- Joins the two endshields of a 0.75 hp washdown DC motor and encloses its field. Datum: the motor's axis and the frame's front end.
- Endshields: their joint faces lie 222 mm apart. From each, a spigot of 136.9 mm enters by 12 mm. Its O-ring stands out to 138 mm, lies 3.6 to 6.4 mm from the joint face and seals in a 137 mm bore.
- Flux ring: 136.8 mm across and 196 mm long, bonded midway. It must share one axis with both spigots, as the armature's air gap is only 1 mm.
- Base: a 3 mm stainless saddle, formed to the frame's outside, joined for good from 23 to 120 mm behind the front end. No hole may let water in.
- Four M6 tie bolts pass outside on a 152 mm circle. Each clamps with 5 N·m / (0.2 × 6 mm) = 4.2 kN.
- Hosed daily with acid and caustic; paint isn't allowed.
- 3,000 a year.

Three parts must share one axis, so one bore of 137 mm runs through the frame and takes both spigots and the flux ring. It is cut after the base is welded on, because weld heat pulls a thin tube out of round. Welding also spares the wall any screw holes.

The frame is turned from 304 tube, which stands the hose without paint. It hardly carries flux, but the ring inside does that.

- **Outside, 142 mm:** this leaves 2 mm to the tie bolts and gives a 2.5 mm wall.
- **Mouths:** each end opens to 139 mm, wider than the O-ring's 138 mm, and narrows to 137 mm over 3 mm. The ring is therefore squeezed gradually, and then lies on the full bore.
- **Strength:** the wall is thinnest at the mouths, 1.5 mm. Four bolts press there with 16.8 kN / 662 mm² = 25 MPa. A 1.5 mm tube would have only 0.5 mm left at its ends.

The model, in build123d:

```python
"""Frame. One bore, cut after welding, centres the flux ring and both endshields; each end has a lead-in for its O-ring."""

from build123d import *

FRAME_D = 142
FRAME_L = 222
FRAME_BORE, MOUTH_D, MOUTH_L = 137, 139, 3


def turned(*outline):
    """A solid of revolution about z, from (radius, z) points."""
    with BuildPart() as part:
        with BuildSketch(Plane.XZ):
            Polygon(*outline, align=None)
        revolve(axis=Axis.Z)
    return part.part


with BuildPart() as frame:
    add(turned((FRAME_D / 2, 0), (MOUTH_D / 2, 0), (FRAME_BORE / 2, MOUTH_L), (FRAME_BORE / 2, FRAME_L - MOUTH_L),
               (MOUTH_D / 2, FRAME_L), (FRAME_D / 2, FRAME_L)))

result = frame.part
```
